Ten cabinet wires reach a power supply through a pull-off plug. Design the half that stays on the circuit board. Depths run back from the face where the two halves meet, heights from the board's top.

- Plug: its nose is 50.4 mm wide, 6.4 mm high and 8 mm long, centred at height 4.2 mm. Its contacts take 1 mm square pins at 5.08 mm pitch.
- Board: 1.6 mm thick, front edge at depth 3.5 mm, ten 1.6 mm holes at depth 10 mm.
- Case opening: 53.5 mm wide. Its sill, 0.2 mm below the board's top at depth 1.3 to 2.8 mm, may support the header under a screwdriver's push.
- Above the board, 12 mm is free; behind, the room ends at depth 15 mm.
- Up to 2 A a pin; 500 V test between circuits on neighbouring pins.
- Soldered in, flame-retardant, in 50 °C cabinet air. 1,000 a year.

The header must guide a ten-pole plug by hand and carry its push into the board. I choose an injection-moulded block of V0 polyamide, tough enough for thin walls that are plugged repeatedly. The sizes are those of a common 5.08 mm connector, so it can be bought and needs no mould of its own.

The pocket is 50.6 x 6.6 mm and 8 mm deep, which leaves 0.1 mm round the plug's nose. With 0.8 mm side walls the block is 52.2 mm wide and clears the case opening by 0.65 mm at each side. It is 8.6 mm high, 3.4 mm below the limit.

Behind the pocket, 4 mm of solid plastic holds the pins, with the solder row in its middle. The pins are 1 mm square, so 2 A gives 2 A/mm², and 4.08 mm lies between neighbours. They end flush with the front face. Below, they reach 1.4 mm past the board's underside for soldering. The flat underside runs forward over the sill, which stops it after 0.2 mm.

Without a key the plug also goes in upside down, because pocket and pins are otherwise symmetrical; wire 1 then meets pin 10, and the supply can reach the wrong circuits. So a slot 2 mm wide runs through the middle of the 1.1 mm roof, along the pocket's full 8 mm. It works only with a rib on the plug, which I ask of the plug's designer: 1.8 mm wide and 0.8 mm high, along the middle of the nose's top for its full 8 mm. Upside down, the rib strikes the closed floor, where only 0.1 mm is free, before any pin enters. If bought, header and plug must be one maker's matching pair, already keyed against this, in whatever shape; a key of our own would need a mould for each half.

CAD program (FreeCAD, mm):

```python
"""Terminal header. Each pin is drawn only where it stands out of the plastic; inside, it runs on in one piece and bends down to the board."""

import FreeCAD as App
import Part
from FreeCAD import Vector

board_t = 1.6
lead_len = board_t + 1.4
poles = 10
pitch = 5.08
pole_xs = [(i - (poles - 1) / 2) * pitch for i in range(poles)]
plug_w = poles * pitch
header_d, header_h, header_row = 12, 8.6, 10
nose_d, nose_h, contact_z, contact_w = 8, 6.4, 4.2, 1
key_w = 2  # slot for the 1.8 mm rib on top of the plug's nose

header_w = plug_w + 1.4
header = Part.makeBox(header_w, header_d, header_h, Vector(-header_w / 2, 0, 0))

socket_w, socket_h = plug_w - 0.2, nose_h + 0.2
socket = Part.makeBox(socket_w, nose_d, socket_h,
                      Vector(-socket_w / 2, 0, contact_z - socket_h / 2))
header = header.cut(socket)

# The key slot opens the roof only; the closed floor stops a plug that is upside down
key_slot = Part.makeBox(key_w, nose_d, header_h, Vector(-key_w / 2, 0, contact_z))
header = header.cut(key_slot)

pins = []
for x in pole_xs:
    pins.append(Part.makeBox(contact_w, nose_d, contact_w,
                             Vector(x - contact_w / 2, 0, contact_z - contact_w / 2)))
    pins.append(Part.makeBox(contact_w, contact_w, lead_len,
                             Vector(x - contact_w / 2, header_row - contact_w / 2, -lead_len)))

result = header.multiFuse(pins).removeSplitter()
Part.show(result)
```
